Inside a grinder's turning spindle, this part guides a 50 mm quill that strokes 92 mm, and leans with it by up to 1.5° each way to grind tapers. The datum is the pivot axis: two opposed screws with 90° points, whose cones would meet the pivot axis 36 mm from the spindle's centre. The spindle's bore is 83 mm, open from 43 below to 248 mm above. At 240 mm above, two opposed M8 screws, 40 mm off centre, set and lock the lean through a 25 mm wide slot that starts at 230. The quill runs in two pressed bushings, 58 mm outside and 50 long, each with a 6 mm felt; an 8 mm pin at 165 mm keys it. The wheel pushes sideways with 50 N, 340 mm below. Yearly need: 120.

The bushings should stand far apart, so the guide fills most of the bore's length: 35 mm below the pivots and 248 above, with a bushing and its felt at each end. At full lean the top moves 248 x sin 1.5° = 6.5 mm. That leaves a 70 mm outside diameter, with 6 mm of wall round the bushings.

Only at the pivots does it swell, to 82.8 mm, for two 90° seats that take the screws' points without play.

The locking screws must not squeeze the tube, or the quill would bind. They meet on a solid lug, 10 mm thick and 12 high, that stands out beside the upper bushing, so their force passes through the lug alone. The wheel adds just 50 x 340 / 240 = 71 N there.

42CrMo4 tube is turned with a collar, which is milled down to the lug. The pivot seats are induction-hardened, then the bushings' seats are ground.

The model, in FreeCAD:

```python
"""Taper guide. The opposed taper screws are locked against each other on a solid lug, so that their force passes beside the bushing.
The pivot axis runs along y at z = -15, so heights above it are 15 mm more than z."""

import math

import FreeCAD as App
import Part
from FreeCAD import Vector

Y = Vector(0, 1, 0)
Z = Vector(0, 0, 1)
LIGHT_PRESS = 0.02
QUILL_KEY_D = 8
SPINDLE_BORE = 83
GUIDE_D = 70
PIVOT_Z = -15
TAPER_LUG = (5, 46, (219, 231))
GUIDE_Z = (-50, 233)
GUIDE_BORE = 53.975
BUSHING_D = 58
BUSHING_L = 50
QUILL_KEY_Z = 150
QUILL_FELT = 6
BUSHING_ZS = (GUIDE_Z[0] + QUILL_FELT, GUIDE_Z[1] - QUILL_FELT - BUSHING_L)
GUIDE_BELT = SPINDLE_BORE / 2 - 0.1
PIVOT_APEX = 36


def turned(points):
    """A profile (r, z) revolved about the z axis."""
    corners = [Vector(r, 0, z) for r, z in points]
    face = Part.Face(Part.makePolygon(corners + corners[:1]))
    return face.revolve(Vector(0, 0, 0), Z, 360)


def taper_guide_tube():
    r, belt, seat, (z0, z1), (low, high) = GUIDE_D / 2, GUIDE_BELT, BUSHING_D / 2, GUIDE_Z, BUSHING_ZS
    return turned([
        (seat, z0 + 1), (seat + 1, z0), (r - 1, z0), (r, z0 + 1),
        (r, PIVOT_Z - 14), (belt - 1, PIVOT_Z - 10), (belt, PIVOT_Z - 2),
        (belt, PIVOT_Z + 2), (belt - 1, PIVOT_Z + 10), (r, PIVOT_Z + 14),
        (r, z1 - 1), (r - 1, z1), (seat + 1, z1), (seat, z1 - 1),
        (seat, high), (GUIDE_BORE / 2, high), (GUIDE_BORE / 2, low + BUSHING_L), (seat, low + BUSHING_L),
    ])


def taper_lug():
    """The lug, with its root fillets, up to the outside of the tube."""
    half, reach, (low, high) = TAPER_LUG
    r, fillet = GUIDE_D / 2, 1.6
    tip_y = -math.sqrt(reach**2 - half**2)
    # centre of the root fillet, tangent to the lug's side and to the tube
    x = half + fillet
    y = -math.sqrt((r + fillet)**2 - x**2)

    def root(s):
        """Ends and middle of the fillet on side s, from the tube to the lug."""
        centre = Vector(s * x, y, low)
        to_tube = Vector(-s * x, -y, 0).normalize()
        to_lug = Vector(-s, 0, 0)
        middle = (to_tube + to_lug).normalize()
        return [centre + way * fillet for way in (to_tube, middle, to_lug)]

    right, left = root(1), root(-1)
    tip_right, tip_left = Vector(half, tip_y, low), Vector(-half, tip_y, low)
    edges = [
        Part.Arc(*right).toShape(),
        Part.LineSegment(right[2], tip_right).toShape(),
        Part.Arc(tip_right, Vector(0, -reach, low), tip_left).toShape(),
        Part.LineSegment(tip_left, left[2]).toShape(),
        Part.Arc(left[2], left[1], left[0]).toShape(),
        Part.Arc(left[0], Vector(0, -r, low), right[0]).toShape(),
    ]
    return Part.Face(Part.Wire(edges)).extrude(Z * (high - low))


part = taper_guide_tube().fuse(taper_lug()).removeSplitter()
for s in (1, -1):  # seats of the pivot screws' points
    way = Y * s
    part = part.cut(Part.makeCylinder(2, PIVOT_APEX + 2, Z * PIVOT_Z, way))
    part = part.cut(Part.makeCone(2, 7, 5, Z * PIVOT_Z + way * (PIVOT_APEX + 2), way))
part = part.cut(Part.makeCylinder((QUILL_KEY_D - LIGHT_PRESS) / 2, 40, Vector(0, 0, QUILL_KEY_Z), Y))

result = part.removeSplitter()
Part.show(result)
```
